- Covers the pumps, dials and reagent carton on top of a benchtop slide stainer. The user checks the tubes through it.
- Datum: the hinge line. Distances in mm run forward along the closed lid, sideways from its middle and up from the hinge line.
- Two torque hinges at ±114, 220 N·mm each. Their leaves end 5 up and have M3 threads 9 forward, 5 either side of each hinge's middle. The lid must stay at any angle up to 99°.
- The shell's ledge is also 5 up. The opening in it is ±188 wide from 58 to 139 forward, then ±165 to 230.
- The recess round the lid is ±196.7 wide to 145.7 forward, then ±171.7 to 236.7.
- A finger scoop 50 wide lies in the shell at the middle of the front edge.
- Opened with one hand, at most 30 N; wiped with 70% ethanol.
- Yearly number: 1,000.

Staying put at any angle limits the weight. In 3 mm PET the lid is 876 cm² × 0.3 cm × 1.38 g/cm³ = 0.36 kg, with its centre 115 mm from the hinge line. That gives 3.6 N × 115 mm = 410 N·mm against 440 from the two hinges. A 4 mm sheet would need about 545 and would sink.

Tinted clear PET shows the tubes. The lid is cut from flat sheet, so its stepped outline costs no mould: ±196 wide to 145 forward, then ±171 to 236. This leaves 0.7 mm to the recess and 6 to 8 mm of bearing on the ledge at the sides and front of the opening.

Over the scoop a 46 mm wide tab is bent up 15° while warm, to give a finger a hold. A slit of 1.5 mm on each side, 10 mm deep, runs past the bend, so the edge beside it stays flat. Four 3.4 mm holes match the hinge leaves.

The model, in FreeCAD:

```python
"""Lid."""

import FreeCAD as App
import Part
from FreeCAD import Vector
import math


HINGE_YS = (-114, 114)
LEAF_HOLES = (-5, 5)
LEAF_INSET = 9
LID_SCREWS = [(-LEAF_INSET, y + dy) for y in HINGE_YS for dy in LEAF_HOLES]
LID_T = 3
LID_LIFT = 5
LID_LONG, LID_STEP, LID_HALF, LID_NARROW, LID_TAB = 236, 145, 196, 171, 46
CLEAR = {3: 3.4, 4: 4.5}


def polar(r, angle):
    """A vector in the XZ plane."""
    return Vector(r * math.cos(math.radians(angle)), 0, r * math.sin(math.radians(angle)))


def prism(points, direction):
    return Part.Face(Part.makePolygon(points + points[:1])).extrude(direction)


def lid_plate(back):
    half = [(back, LID_HALF), (-LID_STEP, LID_HALF), (-LID_STEP, LID_NARROW), (-LID_LONG, LID_NARROW)]
    outline = half + [(x, -y) for x, y in half[::-1]]
    plate = prism([Vector(x, y, LID_LIFT) for x, y in outline], Vector(0, 0, LID_T))
    for x, radius in ((-LID_STEP, 6), (-LID_LONG, 2)):
        corners = [e for e in plate.Edges
                   if abs(e.Length - LID_T) < 1e-4 and abs(e.CenterOfMass.x - x) < 1e-4]
        plate = plate.makeFillet(radius, corners)
    return plate


def folded_tab():
    """A strip of sheet along the middle line path, bent at an inside radius of one thickness."""
    knee = Vector(7 - LID_LONG, LID_TAB / 2, LID_LIFT + LID_T / 2)
    start, end = knee + Vector(10, 0, 0), knee + polar(8, 165)
    flat = polar(LID_T / 2, 90)
    mitre = polar(LID_T / 2 / math.cos(math.radians(7.5)), 82.5)
    lip = polar(LID_T / 2, 75)
    tab = prism([start - flat, knee - mitre, end - lip, end + lip, knee + mitre, start + flat],
                Vector(0, -LID_TAB, 0))
    for corner, radius in ((knee + mitre, LID_T), (knee - mitre, 2 * LID_T)):
        middle = Vector(corner.x, 0, corner.z)
        bend = [e for e in tab.Edges
                if abs(e.Length - LID_TAB) < 1e-4 and (e.CenterOfMass - middle).Length < 1e-3]
        tab = tab.makeFillet(radius, bend)
    return tab


lid = lid_plate(-1)
lid = lid.cut(Part.makeBox(11, LID_TAB + 3, 10, Vector(-LID_LONG - 1, -LID_TAB / 2 - 1.5, 0)))
lid = lid.fuse(folded_tab()).removeSplitter()
holes = [Part.makeCylinder(CLEAR[3] / 2, LID_T + 2, Vector(x, y, LID_LIFT - 1)) for x, y in LID_SCREWS]
lid = lid.cut(Part.makeCompound(holes))

result = lid
Part.show(result)
```
